A push-pull cable, 4.7 mm across, drives a sunroof shoe and must be kept from buckling between the motor's pinion and the guide rail. Measured from the pinion's axis, the guide starts 18 mm to the right and 9 mm behind, in a socket of 6.2 mm bore and 12 mm depth, heading right. It ends 440 mm to the right, heading rearward, where a 10 mm long holder with 6.1 mm slots sits against a stop face 81 mm behind the axis. Between the two, slots in the roof frame's cross member, 6.6 mm wide at their mouths, cradle the guide and back the outside of its bend. Everything lies in one level plane, and a second guide runs 8 mm below. The cable can push with up to 483 N and runs greased. With two per roof, 60,000 a year are required, for −40 to +90 °C and damp.

A metal tube with a single bend follows this route. Stainless 304 needs no coating inside, where the cable would rub one off, and it bends cold.

The sockets set the outside at 6 mm, which also leaves 2 mm to the guide below. A 0.4 mm wall gives a 5.2 mm bore: 0.5 mm of play for the cable, too little for it to buckle.

The bend has a radius of 50 mm on the centre line. That is over ten times the cable's thickness and still leaves nearly 22 mm straight at the rail end, so the tube enters the 10 mm holder in line. The cable's push thrusts the bend outward with up to 683 N (483 N × √2). The cross member's slots must take this, as the tube would fold if it were held at its ends alone. The long leg is straight for 372 mm. The tube stops 0.3 mm short of the stop face, so that it cannot jam between its two ends. It is cut to length and bent once; turned over, it serves the other side of the car.

The model, in CadQuery:

```python
"""Upper tube. The pinion's axis stands at x = 0, y = -36; x runs to the right, y rearward, and z = 0 is the level of the tube's centre line."""

import cadquery as cq

RAIL_X = 424
CABLE_U = 16
WINDOW_Y = (-19, 45)
DRIVE_Y = -36
CABLE_OFF = 9
TUBE_D, TUBE_T, TUBE_R, TUBE_X, TUBE_END = 6, 0.4, 50, 18, WINDOW_Y[1] - 0.3
TUBE_Y = DRIVE_Y + CABLE_OFF


def tube_route():
    """Corners of a guide tube's centre line, from the pinion to the right rail."""
    x = RAIL_X + CABLE_U
    return [(TUBE_X, TUBE_Y), (x, TUBE_Y), (x, TUBE_END)]


start, corner, end = tube_route()

path = (
    cq.Workplane("XY")
    .moveTo(*start)
    .lineTo(corner[0] - TUBE_R, corner[1])
    .tangentArcPoint((TUBE_R, TUBE_R), relative=True)
    .lineTo(*end)
)

guide = (
    cq.Workplane("YZ", origin=(*start, 0))
    .circle(TUBE_D / 2)
    .circle(TUBE_D / 2 - TUBE_T)
    .sweep(path)
)

result = guide
```
